A sprung wheel arm on a small indoor robot needs one part that guides its coil spring, holds the spring's upper end and limits the arm's rise. Heights are from the top of the base plate.

- Base plate: 6 mm steel with an 8.5 mm hole, reachable from below.
- Arm: a 4 mm steel tab with a slot 13 × 20 mm. Its top is at 40 mm at rest. It falls by up to 23 mm and must be stopped after rising about 20 mm.
- Spring: 23 mm outside, 19.4 mm inside, standing on the tab, 50 mm long at rest.
- A rubber ring, bore 12.2 mm, height 12 mm, lies on the plate round the same axis.
- Load: 40 N from the spring at rest; 230 N upward in all when one wheel bears the whole robot.
- Dry indoor use. 200 a year.

A bolt with a sleeve and washers could do these jobs, but one turned piece leaves nothing to stack wrongly. Free-cutting steel suits it, zinc plated against rust.

The foot is an M8 thread that passes the plate and takes a nut below. Even 230 N gives only 230 / 36.6 = 6 MPa in it. Above the plate the rod is 12 mm thick, which leaves 0.5 mm a side in the tab's slot and fits the rubber ring.

At 60 mm it steps up to 18 mm. That step is wider than the 13 mm slot, so it stops the rising tab, and the thicker length guides the spring with 0.7 mm a side. The spring's top lies at 40 + 50 = 90 mm, where a 26 mm head covers its 23 mm coils. A 4.2 mm cross hole in the head takes a bar that holds the rod while the nut is tightened.

The model, in FreeCAD:

```python
"""Spring rod. Guides the spring, which bears under its head; its step is the bump stop. A bar in the cross hole holds it against the nut."""

import math
import FreeCAD as App
import Part
from FreeCAD import Vector

LEAD_IN = 0.5
CHASSIS_Z = 64
CHASSIS_T = 6
CHASSIS_TOP = CHASSIS_Z + CHASSIS_T
SPRING_SEAT_Z = 110
BUMP_Z = 130
SPRING_FITTED = 50
FAR = 400  # reaches well past the rod, so that a hole goes right through


def chamfered(corners):
    """A turned profile of (radius, z); a corner with a third number is broken by so much."""
    points = []
    for before, corner, after in zip([corners[-1], *corners], corners, [*corners[1:], corners[0]]):
        for other in (before, after) if len(corner) > 2 else (None,):
            share = corner[2] / math.dist(other[:2], corner[:2]) if other else 0
            points.append(tuple(c + (o - c) * share for c, o in zip(corner[:2], (other or corner)[:2])))
    return points


def turned(corners):
    points = [Vector(r, 0, z) for r, z in chamfered(corners)]
    profile = Part.Face(Part.makePolygon(points + points[:1]))
    return profile.revolve(Vector(0, 0, 0), Vector(0, 0, 1), 360)


ROD_TOP = SPRING_SEAT_Z + SPRING_FITTED - CHASSIS_TOP
ROD_THREAD = (-18, -3)
ROD_PROFILE = [(0, ROD_THREAD[0]), (4, ROD_THREAD[0], 0.8), (4, 0), (6, 0), (6, BUMP_Z - CHASSIS_TOP), (9, BUMP_Z - CHASSIS_TOP, LEAD_IN), (9, ROD_TOP), (13, ROD_TOP), (13, ROD_TOP + 8, LEAD_IN), (0, ROD_TOP + 8)]
TOMMY_D = 4.2

rod = turned(ROD_PROFILE)
rod = rod.cut(Part.makeCylinder(TOMMY_D / 2, 2 * FAR, Vector(-FAR, 0, ROD_TOP + 4), Vector(1, 0, 0)))

result = rod
Part.show(result)
```
